Each of the three landing legs of a camera multirotor is a pair of these side pieces, which lean 1.9° toward each other, from about 30 mm apart at a level tube down to about 8 mm at a rubber foot. Measured outward and up from the middle of the leg's clamps on the tube's axis, M3 bolts pass at (±20.5, ±16.5) mm for the clamps, at (83, −236) mm for a spacer and at (118, −318.5) mm for the foot, which is 33 mm across and must touch the ground first. A hard landing puts 122 N upward on one foot, shared by its two sides; the yearly need is 360.

The foot stands 118 mm outboard of the clamps, so each landing bends the leg. I make the plate a flat truss, routed from 2 mm woven carbon and epoxy, entered as phenolic laminate, the nearest grade. It needs no tool, and one shape serves both sides of every leg.

About 155 mm below the tube, the plate's 61 N acts 67 mm away. Two rails 29 mm apart carry that as a couple of 141 N, and each takes half of the 61 N thrust as well: 171 N of compression in the outer rail and 110 N of tension in the inner. Along the sloping rails that is about 9 MPa of direct stress in the inner rail, which is some 6.5 mm wide, and as much in the outer, which is nearly 10 mm wide. The windows between the rails save mass, and their 1.2 mm corners suit a small cutter.

The toe is a 27 mm disc round the foot's bolt, so the rubber stands 3 mm proud and the laminate stays off the ground. All bolt holes are 3.4 mm, because the plates lean while the bolts run straight across.

CAD program (build123d, mm):

```python
"""Leg plate."""

from build123d import *

PLATE = 2
CORNER = 1.2  # least inside radius of a routed plate
BOLT = 16.5  # tube axis to each of a clamp's two bolts
LEG_Z = 335
LEG_CLAMP = 20.5
LEG_HOLE = 3.4
FOOT_D = 33
TOE_D = 27
FOOT_AT, LEG_SPACER_AT = (118, FOOT_D / 2 - LEG_Z), (83, -236)
TOE_NOTCH_R, TOE_NOTCH_DEPTH = 5, 2.5
LEG_EDGE = [(-25.5, 17), (-25.5, -38), (-12, -66), (-9, -68), (7, -98), (5, -102), (18.5, -131), (22, -132.5), (102.5, -305), (101.5, -310),
            (110, -322), (128, -315), (129, -306), (126, -303), (62, -133), (63.5, -129), (52.5, -101), (49, -99), (38, -69), (39.5, -66),
            (28.5, -38), (26, -14), (25.5, 17), (20, 19), (-20, 19)]
LEG_WINDOWS = [[(-13.5, -23), (-13.5, -44.5), (37, -100), (11.5, -23)], [(6, -76), (41, -158), (61.5, -159), (47, -123)],
               [(46, -170), (74.5, -229), (87, -229), (66, -171)], [(81, -243), (110, -301), (113.5, -300), (92, -243)],
               [(-14, 13), (-5, 8.5), (5, 8.5), (14, 13)], [(-14, -14), (14, -14), (5, -8.5), (-5, -8.5)]]
LEG_EYE = [(3, -2), (11, -2.5), (18, -6), (18, 5), (11, 2), (3, 1.5)]


def outline(points, radius, mode=Mode.ADD):
    """Adds a polygon with round corners to the open sketch, or takes it away."""
    if sum(a[0] * b[1] - a[1] * b[0] for a, b in zip(points, points[1:] + points[:1])) < 0:
        points = points[::-1]
    with BuildSketch() as shape:
        Polygon(*points, align=None)
        fillet(shape.vertices(), radius)
    add(shape.sketch, mode=mode)


def blend(sketch, radius):
    """Rounds every corner that is left in the open sketch."""
    corners = []
    for vertex in sketch.vertices():
        spot = Vector(vertex)
        ways = [edge % end for edge in sketch.edges() for end in (0, 1) if (edge @ end - spot).length < 1e-4]
        if len(ways) == 2 and ways[0].cross(ways[1]).length > 0.05:
            corners.append(vertex)
    fillet(corners, radius)


def holes(points, diameter):
    with Locations(*points):
        Circle(diameter / 2, mode=Mode.SUBTRACT)


def bolts(stations):
    """The bolts of clamps that stand along X."""
    return [(x, side * BOLT) for x in stations for side in (1, -1)]


with BuildPart() as part:
    with BuildSketch() as face:
        Polygon(*LEG_EDGE, align=None)
        with Locations(FOOT_AT):
            Circle(TOE_D / 2)
            holes([(0, TOE_NOTCH_DEPTH - TOE_NOTCH_R - TOE_D / 2)], 2 * TOE_NOTCH_R)
        with Locations((LEG_CLAMP, BOLT), (-LEG_CLAMP, BOLT)):
            Circle(5.5)
        blend(face, CORNER)
        for points in LEG_WINDOWS + [LEG_EYE, [(-x, y) for x, y in LEG_EYE]]:
            outline(points, CORNER, Mode.SUBTRACT)
        holes(bolts((LEG_CLAMP, -LEG_CLAMP)) + [FOOT_AT, LEG_SPACER_AT], LEG_HOLE)
    extrude(amount=PLATE)

result = part.part
```
